- Holds the bearings of a suspension pivot on a driverless truck. The arm swings only ±3 degrees, but carries load all day.
- Datum: outer face of the chassis wall, distances outward.
- Wall: 6 mm thick, 54 mm bore, four tapped M6 holes on a 72 mm circle. The wall's inside must stay free for an end washer and screw of 28 mm diameter.
- Bearings: two sealed 6204, 20 x 47 x 14, outer rings pressed in.
- The shaft's 54 mm flange begins at 62 mm and turns with the arm.
- Worst load: 3.5 kN radial at 92 mm, with the truck's goods off centre.
- Dry, with lint. Three per truck, 900 a year.

The load hangs outside both bearings, so their spacing matters most. The inner bearing sits within the thickness of wall and flange, with its centre at 1 mm. The outer one ends at 60 mm, 2 mm short of the turning flange, with its centre at 53 mm. With 52 mm between them the outer bearing carries 3.5 x 91/52 = 6.1 kN, just below the 6204's static rating of about 6.5 kN.

The sleeve is turned from 6061. Behind the flange its section is 56 mm outside and 41 mm inside, and 6.1 kN at 45 mm gives only 22 MPa there, so steel would add mass for nothing.

A spigot 0.04 mm under 54 centres it in the wall. The flange, 86 x 8 mm, takes four M6 screws. The seats are 0.015 mm under 47 for a light press, and each ends at a 41 mm shoulder that fixes its bearing.

The part in FreeCAD (millimetres):

```python
"""Pivot sleeve."""

import math

import FreeCAD as App
import Part
from FreeCAD import Vector

WALL_T = 6
SLEEVE_PILOT, SLEEVE_FLANGE, SLEEVE_PCD, SLEEVE_D, SLEEVE_L, FLANGE_T = 54, 86, 72, 56, 60, 8
PIVOT_BEARING = (20, 47, 14, 28.6)  # 6204: bore, outside, width, over the inner ring
CLEAR = {3: 3.4, 4: 4.5, 5: 5.5, 6: 6.6, 8: 9}  # ISO 273 clearance holes


def half_section(*points):
    """The half section of a turned piece from corners (diameter, z) or (diameter, z, chamfer)."""
    spots, outline = [Vector(p[0] / 2, 0, p[1]) for p in points], []
    for k, (point, spot) in enumerate(zip(points, spots)):
        neighbours = (spots[k - 1], spots[(k + 1) % len(spots)])
        outline += [spot + (n - spot).normalize() * point[2] for n in neighbours] if len(point) > 2 else [spot]
    return Part.Face(Part.makePolygon(outline + outline[:1]))


SPIGOT_PLAY = 0.04
SEAT_PRESS = 0.015
INNER_BEARING_Z, OUTER_BEARING_Z = -WALL_T, SLEEVE_L - PIVOT_BEARING[2]

outside, width = PIVOT_BEARING[1] - SEAT_PRESS, PIVOT_BEARING[2]
pilot, shoulder = SLEEVE_PILOT - SPIGOT_PLAY, PIVOT_BEARING[1] - 6
sleeve = half_section(
    (outside, INNER_BEARING_Z, 0.5), (pilot, INNER_BEARING_Z, 0.5), (pilot, 0), (SLEEVE_FLANGE, 0, 0.5), (SLEEVE_FLANGE, FLANGE_T, 0.5),
    (SLEEVE_D, FLANGE_T), (SLEEVE_D, SLEEVE_L, 0.5), (outside, SLEEVE_L, 0.5), (outside, OUTER_BEARING_Z), (shoulder, OUTER_BEARING_Z),
    (shoulder, INNER_BEARING_Z + width), (outside, INNER_BEARING_Z + width)).revolve(Vector(0, 0, 0), Vector(0, 0, 1), 360)
for k in range(4):
    angle = math.radians(45 + 90 * k)
    spot = Vector(SLEEVE_PCD / 2 * math.cos(angle), SLEEVE_PCD / 2 * math.sin(angle), 0)
    sleeve = sleeve.cut(Part.makeCylinder(CLEAR[6] / 2, FLANGE_T, spot))

result = sleeve
Part.show(result)
```
